To aim a water monitor, a stainless worm turns a slow swivel through this wheel, at up to 4 rpm and with 85 N m at most. The worm is single start, right hand, module 2, with a 24 mm pitch diameter; its axis lies 62 mm from the swivel's. The wheel sits on an aluminium spindle, on an 82.07 mm seat with a 5 mm key that stands 2 mm out. Measured from the shoulder that ends this seat, the worm's axis is 7 mm back, and the rim of another part 17 mm back. The chamber round the wheel is 108 mm in bore. Grease is renewed by a nipple, and water is kept out. Sixty are needed a year.

Centre distance and worm fix the teeth: 2 × 62 - 24 = 100 mm pitch diameter, so 50 teeth of module 2. The tips reach 104 mm, 2 mm clear of the chamber.

A steel worm slides along the teeth all the time, so the wheel is phosphor bronze. It is turned from cored bar, because the 82 mm bore would waste a solid one, then broached for the key and hobbed. The teeth wrap the worm: they are cut by radial feed with a hob of the worm's own 24 mm pitch diameter, 29 mm over its tips. It has to be made for them, and its axis is set 7 mm from the face that meets the shoulder. Straight teeth at the worm's 4.8° lead could be cut with a stock hob and lapped with their worm, but that isn't enough. At the teeth's ends, 7 mm from the middle, the worm's pitch circle has fallen away by 12 - √(12² - 7²) = 2.3 mm, which would leave 2.3 × tan 20° = 0.8 mm beside a straight flank, and lapping takes only hundredths. About 4 of the 14 mm would bear, at √(14 / 4) = 1.9 times the pressure, and wear fast. A wheel that wraps its worm can't slide past it, so the worm is screwed in after the wheel.

The teeth are 14 mm wide, centred on the worm. At 85 N m they see 1,700 N, about 150 MPa at the root if one tooth takes it all. That is the part's weak spot, allowed only for short peaks and to be tested.

A thin 93 mm hub lengthens the bore to 16.5 mm and stops 0.5 mm short of the neighbour. A chamfer clears the shoulder's corner.

CAD program (build123d, mm):

```python
"""Worm wheel. A bronze rim, keyed and pressed on its spindle. Its teeth wrap the worm, as a hob of the worm's size cuts them by radial feed.
z runs along the swivel's axis toward the seat's shoulder, which lies at z = 33; the worm's axis lies at z = 26, the other part's rim at z = 16"""

from math import acos, atan, cos, degrees, dist, pi, radians, sin, tan
from build123d import *

KEY_W = 10
KEYWAY_R = 19.3
SOCKET_DEPTH = 32
TAIL_Z = -16
WHEEL_BORE, WHEEL_KEY = 82, (14, 5, 3, 2.3)  # DIN 6885: length, width, and depth in shaft and hub
MODULE = 2
WORM_TEETH = 50
WORM_PD = 24
WORM_Z = 26
WHEEL_W = 14
BACKLASH = 0.2
LEAD_ANGLE = degrees(atan(MODULE / WORM_PD))
UP = (Align.CENTER, Align.CENTER, Align.MIN)


def polar(r, angle):
    return r * cos(radians(angle)), r * sin(radians(angle))


def along(a, b, s, inset=0):
    """The point s from a toward b, and inset to the left."""
    u, v = ((q - p) / dist(a, b) for p, q in zip(a, b))
    return a[0] + s * u - inset * v, a[1] + s * v + inset * u


def outline(points, radii=0):
    """A face inside the points. A third number is the radius of the arc that arrives there; radii round the corners."""
    with BuildSketch() as sketch:
        with BuildLine():
            for a, b in zip(points, [*points[1:], points[0]]):
                RadiusArc(a[:2], b[:2], b[2]) if len(b) > 2 else Line(a[:2], b[:2])
        make_face()
        for point, r in zip(points, radii if isinstance(radii, list) else [radii] * len(points)):
            if r:
                fillet(sketch.vertices().sort_by_distance((*point[:2], 0))[0], r)
    return sketch.sketch


def turned(steps, edge=0.5):
    """The half section of a round piece from (diameter, z), anticlockwise, with its square outside edges chamfered."""
    points, out = [(s[0] / 2, *s[1:]) for s in steps], []
    for a, b, c in zip([points[-1], *points], points, [*points[1:], points[0]]):
        p, q = Vector(b[:2]) - Vector(a[:2]), Vector(c[:2]) - Vector(b[:2])
        square = len(b) == len(c) == 2 and abs(p.dot(q)) < 1e-6 and p.cross(q).Z > 0
        if edge and square and b[0] > 0 and min(p.length, q.length) > 2.5 * edge:
            out += [along(b, a[:2], edge), along(b, c, edge)]
        else:
            out.append(b)
    return Plane.XZ * outline(out)


def ring(inner, outer, z0, z1, edge=0):
    return turned([(inner, z0), (outer, z0), (outer, z1), (inner, z1)], edge)


def keyway(z0, z1, sides=(-1, 1), reach=KEYWAY_R, width=KEY_W):
    with Locations(*[(s * reach / 2, 0, z0) for s in sides]):
        Box(reach, width, z1 - z0, align=UP, mode=Mode.SUBTRACT)


WHEEL_Z = (TAIL_Z + SOCKET_DEPTH + 0.5, WORM_Z - WHEEL_W / 2, WORM_Z + WHEEL_W / 2)  # the hub's end, and the teeth


def worm_wheel_section(z):
    """Involute teeth that wrap the worm, at height z from its axis: thicker and shallower toward the ends. A tooth stands on +x."""
    pitch, worm, slope = MODULE * WORM_TEETH / 2, WORM_PD / 2, tan(radians(20))
    away, travel = dist((0, 0), (worm, z)), worm * tan(radians(LEAD_ANGLE))  # from the worm's axis to the pitch line, and the thread's advance in a radian
    twist = degrees(travel * atan(z / worm) / pitch)
    pressure = {s: atan(slope * worm / away - s * travel * z / away**2) for s in (-1, 1)}  # the pressure angle of each flank
    thick = (pi * MODULE - BACKLASH) / 4 + slope * (away - worm)  # half a tooth on the pitch circle
    involute = lambda a: tan(a) - a
    half = lambda r, s: degrees(thick / pitch + involute(pressure[s]) - involute(acos(pitch * cos(pressure[s]) / r)))
    root, tip = pitch + worm - ((worm + 1.25 * MODULE) ** 2 - z**2) ** 0.5, pitch + MODULE  # the hob's tips cut the root
    radii, edges = [root, (root + tip) / 2, tip], []
    for k in range(WORM_TEETH):
        middle = twist + 360 * k / WORM_TEETH
        rise, fall = ([(*polar(r, middle + s * half(r, s)), WORM_Z + z) for r in radii] for s in (-1, 1))
        following = (*polar(radii[0], middle + 360 / WORM_TEETH - half(radii[0], -1)), WORM_Z + z)
        edges += [Edge.make_three_point_arc(*rise), Edge.make_line(rise[2], fall[2]), Edge.make_three_point_arc(*fall[::-1]), Edge.make_line(fall[0], following)]
    return Wire(edges)


teeth = True

hub, low, high = WHEEL_Z
with BuildPart() as wheel:
    if teeth:
        add(Solid.make_loft([worm_wheel_section(k * WHEEL_W / 8) for k in range(-4, 5)], True))
    else:
        revolve(ring(0, MODULE * (WORM_TEETH + 2), low, high))
    revolve(ring(0, WHEEL_BORE + 11, hub, low))
    revolve(turned([(0, hub), (WHEEL_BORE, hub), (WHEEL_BORE, high - 0.6), (WHEEL_BORE + 1.2, high), (0, high)], 0), mode=Mode.SUBTRACT)
    keyway(hub, high, [1], WHEEL_BORE / 2 + WHEEL_KEY[3], WHEEL_KEY[1])

result = wheel.part
```
